Two of these carry a tilting test actuator by its pivot pins and lock it at any set angle. Datum: the middle of the sole, directly under the pin.

- Pin: 69.92 mm diameter, 47.5 mm long beyond its collar, axis 220 mm above the sole. It must turn freely by hand, then be held against 150 N·m.
- Base plate below: M16 threads at x ±120 mm and 8 mm dowels at x ±60 mm. Washers of the bed's anchor bolts limit the sole to x ±136 mm.
- A tilt stop bolts to the inner face with two M12 screws at x ±18 mm, 75 mm up.
- An angle scale needs M4 threads in both faces: at x 49 mm, 31 mm above and below the pin's axis, and at x 0, 60 and 90 mm up. Fittings on top need M8 threads at x −23 and 64 mm.
- Load: 10 kN each way along x at the pin, for millions of cycles; 21 kN at worst.
- Needed: 60 a year.

One part has to be both bearing and clamp. I bore it 70 mm, which leaves the pin 0.08 mm of play, and cut a 4 mm slit from the front into the bore. An M20 screw at x −64 mm closes the slit. At 200 N·m it gives about 50 kN, and friction on both sides of the pin holds 2 × 0.12 × 50 kN × 35 mm = 420 N·m, less what the thrust and the bending steel use up.

The body is S355, 175 mm wide and 45 mm thick, so 10 kN at the pin bends it with under 10 MPa above the foot. The foot widens to 270 mm, which puts the M16 screws outside the body, where a key reaches them. One dowel seat is a hole and the other a slot, so spacing errors do not bind.

The blank is plasma-cut, then milled on both faces, on the sole and where the M16 and M20 screws seat, and bored square to the faces at 220 mm from the milled sole. The slit is sawn last, since the bore would spring if cut after it.

The model, in CadQuery:

```python
"""Upright. One piece, slit from the front through the bore: the pinch bolt closes it on the trunnion pin."""

import cadquery as cq

BOTH = (-1, 1)
PILOT_FIT = 0.02
LEAD_IN = 1
METRIC = {3: (0.5, 3.4, 6.5, 3.4, 5.5, 3, 2.5), 4: (0.7, 4.5, 8, 4.4, 7, 4, 3), 5: (0.8, 5.5, 10, 5.5, 8.5, 5, 4),
          6: (1, 6.6, 11, 6.5, 10, 6, 5), 8: (1.25, 9, 15, 8.5, 13, 8, 6), 10: (1.5, 11, 18, 11, 16, 10, 8),
          12: (1.75, 13.5, 20, 13, 18, 12, 10), 16: (2, 17.5, 26, 17, 24, 16, 14), 20: (2.5, 22, 33, 21, 30, 20, 17)}
DOWEL_D, DOWEL_L = 8, 24
SLOT_PLAY = 2  # of two dowels, the second stands in a slot that points at the first
AXIS_Z = 250
BASE_T = 30
UPRIGHT_W, UPRIGHT_T, UPRIGHT_H, UPRIGHT_CORNER = 175, 45, 285, 12
FOOT_L, FOOT_H, FOOT_R, FOOT_BOLT_X = 270, 35, 10, 120
FOOT_DOWEL_X = 60
PIVOT_H = AXIS_Z - BASE_T
SLIT_W, PINCH_X = 4, -64
SLIT_SAW_D, SLIT_SAW_X, SLIT_SAW_Y = 125, -21, 36  # where the saw stops: it runs out just past the bore
TRUNNION_D = 70
STOP_SCREW_X, STOP_SCREW_Z = 18, 75
HALF_DOWEL = DOWEL_L / 2


def tapped(size, depth):
    """The cboreHole sizes of a blind tapped hole: the thread, and the drill that runs on below it."""
    pitch = METRIC[size][0]
    return round(size - pitch + 0.001, 1), size, depth, depth + 3 * pitch


top = cq.Workplane("XY", origin=(0, 0, UPRIGHT_H))
below_slit = cq.Workplane("XY", origin=(0, 0, PIVOT_H - SLIT_W / 2))
bottom = cq.Workplane(cq.Plane((0, 0, 0), (1, 0, 0), (0, 0, -1)))
near = cq.Workplane("XZ", origin=(0, -UPRIGHT_T / 2, 0))
far = cq.Workplane("ZX", origin=(0, UPRIGHT_T / 2, 0))

# Foot and column
foot = (
    cq.Workplane("XY")
    .box(FOOT_L, UPRIGHT_T, FOOT_H, centered=(True, True, False))
    .edges("|Y and >Z").chamfer(2)
)
upright = (
    cq.Workplane("XY")
    .box(UPRIGHT_W, UPRIGHT_T, UPRIGHT_H, centered=(True, True, False))
    .edges("|Y and >Z and >X").chamfer(UPRIGHT_CORNER)
    .edges("|Y and >Z and <X").chamfer(2)
    .union(foot)
    .edges("|Y")
    .edges(cq.selectors.BoxSelector((-UPRIGHT_W / 2 - 1, -1, FOOT_H - 1), (UPRIGHT_W / 2 + 1, 1, FOOT_H + 1)))
    .fillet(FOOT_R)
)

# Trunnion bore, with a lead-in at both mouths
upright = (
    upright.copyWorkplane(near)
    .pushPoints([(0, PIVOT_H)]).hole(TRUNNION_D)
    .edges("%CIRCLE").edges(cq.selectors.RadiusNthSelector(-1)).chamfer(LEAD_IN)
)

# Slit, sawn from both sides
for way in BOTH:
    saw = (
        cq.Workplane("XY", origin=(SLIT_SAW_X - UPRIGHT_W / 2, way * SLIT_SAW_Y, PIVOT_H))
        .slot2D(UPRIGHT_W + SLIT_SAW_D, SLIT_SAW_D)
        .extrude(SLIT_W / 2, both=True)
    )
    upright = upright.cut(saw)

# Pinch bolt, pinch thread and top fittings
upright = (
    upright.copyWorkplane(top)
    .pushPoints([(PINCH_X, 0)]).hole(METRIC[20][1], UPRIGHT_H - PIVOT_H)
    .copyWorkplane(below_slit)
    .pushPoints([(PINCH_X, 0)]).cboreHole(*tapped(20, 42))
    .copyWorkplane(top)
    .pushPoints([(x, 0) for x in (-23, 64)]).cboreHole(*tapped(8, 16))
)

# Foot bolts, foot dowel and its slot
upright = (
    upright.copyWorkplane(bottom)
    .pushPoints([(way * FOOT_BOLT_X, 0) for way in BOTH]).hole(METRIC[16][1], FOOT_H)
    .copyWorkplane(bottom)
    .pushPoints([(-FOOT_DOWEL_X, 0)])
    .cboreHole(DOWEL_D - 0.2, DOWEL_D + PILOT_FIT, HALF_DOWEL + 1, HALF_DOWEL + 1.5)
    .copyWorkplane(bottom)
    .pushPoints([(FOOT_DOWEL_X, 0)])
    .slot2D(DOWEL_D + SLOT_PLAY, DOWEL_D + PILOT_FIT)
    .cutBlind(-(HALF_DOWEL + 1))
)

# Tilt stop, and the angle scale on both sides
scale_xzs = [(49, PIVOT_H + way * 31) for way in BOTH] + [(0, STOP_SCREW_Z + way * 15) for way in BOTH]
upright = (
    upright.copyWorkplane(near)
    .pushPoints([(way * STOP_SCREW_X, STOP_SCREW_Z) for way in BOTH]).hole(12)
    .copyWorkplane(near)
    .pushPoints(scale_xzs).cboreHole(*tapped(4, 8))
    .copyWorkplane(far)
    .pushPoints([(z, x) for x, z in scale_xzs]).cboreHole(*tapped(4, 8))
)

result = upright
```
